- Purpose: on a two-post rack, to close against the back of the upright and support a server rail there.
- It moves along the rail's channel, which is 38 mm high and 4.42 mm thick, with a 17.6 mm mouth on the server's side that must stay open.
- Measured from the rail's front, the upright's back lies between about 84 and 140 mm. Another bracket begins at 230 mm.
- Rack screws: three M6 at 15.875 mm pitch, the middle one on the channel's centreline, 9.1 mm outboard of the channel's outer face.
- Height available: 44.45 mm. Toward the server there is 1.7 mm beyond the channel.
- Load: up to 590 N upright, from a server that overhangs behind a 75 mm upright.
- Quantity: 400,000 a year, used indoors.

A saddle that wraps the channel can slide to any upright depth and still carry load both up and down. It is 1.21 mm S235 sheet with 0.1 mm of play a side. Its lips end 13 mm from the centreline, well clear of the channel's mouth.

The bracket is 55.5 mm long, which fits the 90 mm left behind the deepest upright. Its walls grip 51 mm of channel. With 0.2 mm of total play, it can tilt by only about 0.2 degrees before it bears. Under 590 N at the flange, the front of the walls carries 590 x 54.9 / 51 = 635 N.

The flange turns outward at the front and is 43.4 mm wide, within one rack unit. Its 7 mm holes take M6 screws with some adjustment. The web also has two 5 mm holes.

At this volume a progressive die suits it. Tumbling takes off the burrs before zinc plating.

The model, in OpenSCAD:

```openscad
/*
Sliding bracket, drawn on its side.

x = 0 is the front face of its flange, not the rail's front, and x runs to the rear. In the rack y is upright,
with y = 0 on the channel's centreline. z = 0 is the lips' face on the server's side, and z points outboard,
away from the server.
*/

$fn = 96;
eps = 0.01;

RACK_PITCH = 15.875;
RACK_SPAN = 465.1;
RACK_HOLES = [-RACK_PITCH, 0, RACK_PITCH];
T = 1.21;
R = 1;
FIT = 0.1;
BEND = T + R;
CHANNEL_Z = T + FIT;
CHANNEL_TOP = CHANNEL_Z + 2 * BEND;
SLIDER_Z = CHANNEL_TOP + FIT;
SERVER_W = 434;  // the server's width
SERVER_Z = -0.75;  // the level of its side wall, which floats from -1.4 to -0.4
AXIS_Z = SERVER_Z + (RACK_SPAN - SERVER_W) / 2;  // the rack's hole column
FLANGE_W = 43.4;
FLANGE_H = 6;  // counts from the hole column
FLANGE_R = 2;
FLANGE_HOLE = 7;  // for rack screws of M6, 12-24, M5 or 10-32
ROOT_W = 36;  // a flange is narrower at its bend
ROOT_R = 0.8;
WING_Z = 9.8;
WING_R = 1;
SLIDER_L = 55.5;
SLIDER_WALL = 4.5;
SLIDER_HOLE_X = 20;
SLIDER_HOLE_Y = 12.3;
SLIDER_HOLE = 5;
CHANNEL_W = 38;
SLEEVE_W = CHANNEL_W + 2 * (FIT + T);
LIP_Y = 13;  // the lips that reach under the channel end here
sleeve_l = SLIDER_L - SLIDER_WALL;

function arc(centre, r, from, to, steps = 24) = [
    for (i = [0:steps])
        let (a = from + (to - from) * i / steps)
        centre + r * [cos(a), sin(a)]
];

// Extrudes a profile drawn in y and z along x
module along_x(length) {
    rotate([90, 0, 90]) linear_extrude(length) children();
}

// A rounded rectangle, centred across and standing on the x axis
module rounded_rect(w, h, r) {
    translate([-w / 2 + r, r]) offset(r = r) square([w - 2 * r, h - 2 * r]);
}

// The web, bent up into the root of the post flange
module web() {
    bend_centre = [BEND, SLIDER_Z + BEND];
    rotate([90, 0, 0])
        linear_extrude(ROOT_W, center = true)
            polygon(concat(
                arc(bend_centre, BEND, 180, 270),
                [[SLIDER_L, SLIDER_Z], [SLIDER_L, SLIDER_Z + T]],
                arc(bend_centre, R, 270, 180),
                [[T, WING_Z], [0, WING_Z]]
            ));
}

// The post flange above its root
module flange() {
    along_x(T) difference() {
        union() {
            hull() for (side = [-1, 1]) {
                translate([side * (FLANGE_W / 2 - WING_R), WING_Z + WING_R])
                    circle(r = WING_R);
                translate([side * (FLANGE_W / 2 - FLANGE_R), AXIS_Z + FLANGE_H - FLANGE_R])
                    circle(r = FLANGE_R);
            }
            root_corners();
        }
        for (y = RACK_HOLES)
            translate([y, AXIS_Z]) circle(d = FLANGE_HOLE);
    }
}

// The top of the root, flared into the flange
module root_corners() {
    flare_y = ROOT_W / 2 + ROOT_R;
    difference() {
        translate([-flare_y, WING_Z - ROOT_R]) square([2 * flare_y, 2 * ROOT_R]);
        for (side = [-1, 1])
            translate([side * flare_y, WING_Z - ROOT_R]) circle(r = ROOT_R);
    }
}

// The two walls and lips that reach round the channel
module sleeve() {
    translate([SLIDER_WALL, 0, 0]) along_x(sleeve_l) difference() {
        rounded_rect(SLEEVE_W, SLIDER_Z + T, BEND);
        // cavity
        translate([0, T]) rounded_rect(SLEEVE_W - 2 * T, SLIDER_Z - T, R);
        // gap
        translate([-LIP_Y, -eps]) square([2 * LIP_Y, 2 * T + eps]);
    }
}

// Holes through the web only, not through the lips
module slider_holes() {
    for (y = [-SLIDER_HOLE_Y, SLIDER_HOLE_Y])
        translate([SLIDER_HOLE_X, y, SLIDER_Z - FIT])
            cylinder(d = SLIDER_HOLE, h = T + 2 * FIT);
}

difference() {
    union() {
        web();
        flange();
        sleeve();
    }
    slider_holes();
}
```
